This pinion takes a joint motor's torque, 0.79 N m at peak and up to 2,304 rpm, into three planets of 32 teeth (module 0.5, 20°, shift -0.3) on a 12 mm radius. Measured forwards from the front end of the motor's shaft, the planets lie from 0.4 to 2.9 mm and a slower carrier turns at 3.1 mm; the shaft has a 5 mm socket, 5.8 mm deep, and beyond a depth of 3.2 mm the steel round it is a ground bearing journal that must not swell. The motor is fitted last, so the pinion enters the mesh unseen, through a 13.6 mm hole, in 2,000 joints a year.

The centre distance fixes the teeth: 2 × 12 / 0.5 - 32 = 16. A shift of +0.3 matches the planets' -0.3 and thickens the small gear's roots. Each mesh carries 0.79 / (3 × 0.004) = 66 N. I hob the teeth from 16MnCr5 and case-harden them, since this gear turns fastest.

The teeth end at 2.7 mm, 0.4 mm short of the carrier, and overlap the planets by 2.3 mm. Their front tips have a 0.2 mm chamfer to find the mesh. Behind them a hub of 6.6 mm bears on the shaft; it is smaller than the 7.05 mm tooth root, so the hob runs out over it.

The shank is knurled to 5.04 mm for 3.2 mm only, and continues as a ground pilot of 4.99 mm that keeps the gear true without swelling the journal. The knurl sees 316 N on about 50 mm², or 6 MPa.

CAD program (build123d, mm):

```python
"""Input sun. z = 0 is the face that bears on the rotor shaft."""

from math import acos, cos, degrees, pi, radians, sin, tan
from build123d import *

BODY_L = 40
LEAD_IN = 0.3  # chamfer on seats and spigots
PRESS = 0.02  # interference of pressed seats
PUSH = 0.01  # play of ground shanks that go in by hand
OUTPUT_BEARING = (35, 44, 5)  # 6707-2RS: bore, outside, width; both rings are bonded, so the warm aluminium spreads both alike
ROTOR_BEARING = (8, 16, 5)  # 688-ZZ
WAVE = (8.2, 12, 0.5)
MODULE, PRESSURE_ANGLE = 0.5, 20
SUN_TEETH = 16
SHIFT = 0.3  # plus on the suns, minus on planets and ring
INPUT_THINNING = 0.022  # more in the fast stage, which takes up the play of the base's spigot
TOOTH_DEPTH, ROOT_FILLET = 2.25 * MODULE, 0.2
TIP_CHAMFER = 0.2  # on the ends that slide into mesh
SUN_TIP_D = MODULE * (SUN_TEETH + 2 + 2 * SHIFT)
SUN_BLANK_D = SUN_TIP_D + 2 * TIP_CHAMFER
LIP_T = 1
OUTPUT_BEARING_Z = BODY_L - LIP_T - OUTPUT_BEARING[2]
REAR_BEARING_Z = 5
WEB_T = 1
FRONT_BEARING_Z = REAR_BEARING_Z + ROTOR_BEARING[2] + WEB_T
BOSS_Z = FRONT_BEARING_Z + ROTOR_BEARING[2]
DISC_Z = 17.4
DISC_T = 1
NOSE_L = 1.3
SHAFT_COLLAR_Z = BOSS_Z + WAVE[2]
SHAFT_TOP_Z = DISC_Z + DISC_T + NOSE_L
SOCKET_D = 5
GROOVE_W = 0.5
FLANGE_BACK_Z = OUTPUT_BEARING_Z - GROOVE_W
OUTPUT_FACE, PLANET_GAP = 6, 0.25  # the teeth stand so far off flange and back plate
OUTPUT_PLANET_Z = FLANGE_BACK_Z - PLANET_GAP - OUTPUT_FACE
POST_Z = OUTPUT_PLANET_Z - PLANET_GAP
PLATE_T = 1.9
PLATE_Z = POST_Z - PLATE_T
CARRIER_GAP, SUN_GAP = 0.4, 0.4  # the pilot bearing holds the carrier so far off the back plate and the input sun
CARRIER_Z = PLATE_Z - CARRIER_GAP - PLATE_T
SUN_PILOT_D, SUN_SHANK_L, SUN_HUB_D, SUN_HUB_L = SOCKET_D - PUSH, 5.5, 6.6, 0.3
SUN_KNURL_D, SUN_KNURL_L = SOCKET_D + 2 * PRESS, SHAFT_TOP_Z - SHAFT_COLLAR_Z  # it ends before the journal, which it would swell
SUN_TOP_Z = CARRIER_Z - SUN_GAP


def polar(r, angle):
    return r * cos(radians(angle)), r * sin(radians(angle))


def angles(count, first=0):
    return [first + k * 360 / count for k in range(count)]


def half_section(*corners):
    """The sketch of a turned piece, from (diameter, z) or (diameter, z, chamfer)."""
    points = []
    for before, here, after in zip(corners[-1:] + corners[:-1], corners, corners[1:] + corners[:1]):
        corner = Vector(here[0] / 2, here[1])
        if len(here) == 2:
            points.append(corner)
        else:
            points += [corner + (Vector(d / 2, z) - corner).normalized() * here[2] for d, z, *_ in (before, after)]
    with BuildSketch(Plane.XZ) as section:
        with BuildLine():
            Polyline(*points, close=True)
        make_face()
    return section.sketch


def teeth_outline(teeth, shift, root_d, tip_d, thinning, root_fillet=ROOT_FILLET, tip_round=0):
    """Involute teeth, the first centred on +X."""
    pressure = radians(PRESSURE_ANGLE)
    pitch_r, root_r, tip_r = MODULE * teeth / 2, root_d / 2, tip_d / 2 - tip_round
    base_r = pitch_r * cos(pressure)
    thickness = MODULE * (pi / 2 + 2 * shift * tan(pressure)) - thinning

    def half_angle(r):
        roll = acos(min(base_r / r, 1))
        return degrees(thickness / (2 * pitch_r) + tan(pressure) - pressure - tan(roll) + roll)

    foot_r = root_r + root_fillet
    knee_r = min(max(base_r, foot_r) + 0.3, pitch_r)
    root_half = half_angle(foot_r) + degrees(root_fillet / root_r)
    with BuildLine() as tooth:
        for side in (-1, 1):
            def flank(*radii):
                return [polar(r, side * half_angle(r)) for r in radii]
            if root_fillet:
                bend = polar(root_r + 0.3 * root_fillet, side * (0.7 * half_angle(foot_r) + 0.3 * root_half))
                ThreePointArc(polar(root_r, side * root_half), bend, *flank(foot_r))
                ThreePointArc(*flank(foot_r, (foot_r + knee_r) / 2, knee_r))
                ThreePointArc(*flank(knee_r, (knee_r + tip_r) / 2, tip_r))
            else:
                ThreePointArc(*flank(root_r, (root_r + tip_r) / 2, tip_r))
        ThreePointArc(polar(tip_r, -half_angle(tip_r)), (tip_d / 2, 0), polar(tip_r, half_angle(tip_r)))
        CenterArc((0, 0), root_r, root_half, 360 / teeth - 2 * root_half)
    with BuildSketch() as outline:
        make_face([edge.rotate(Axis.Z, a) for a in angles(teeth) for edge in tooth.edges()])
    return outline.sketch


def sun_outline(thinning):
    return teeth_outline(SUN_TEETH, SHIFT, SUN_TIP_D - 2 * TOOTH_DEPTH, SUN_TIP_D, thinning)


top = SUN_TOP_Z - SHAFT_TOP_Z
with BuildPart() as sun:
    revolve(half_section((0, -SUN_SHANK_L), (SUN_PILOT_D, -SUN_SHANK_L, LEAD_IN), (SUN_PILOT_D, -SUN_KNURL_L), (SUN_KNURL_D, -SUN_KNURL_L),
                         (SUN_KNURL_D, 0), (SUN_HUB_D, 0), (SUN_HUB_D, SUN_HUB_L),
                         (SUN_BLANK_D, SUN_HUB_L), (SUN_BLANK_D, top, 2 * TIP_CHAMFER), (0, top)), Axis.Z)
    extrude(sun_outline(INPUT_THINNING), SUN_SHANK_L, (0, 0, 1), both=True, mode=Mode.INTERSECT)

result = sun.part
```
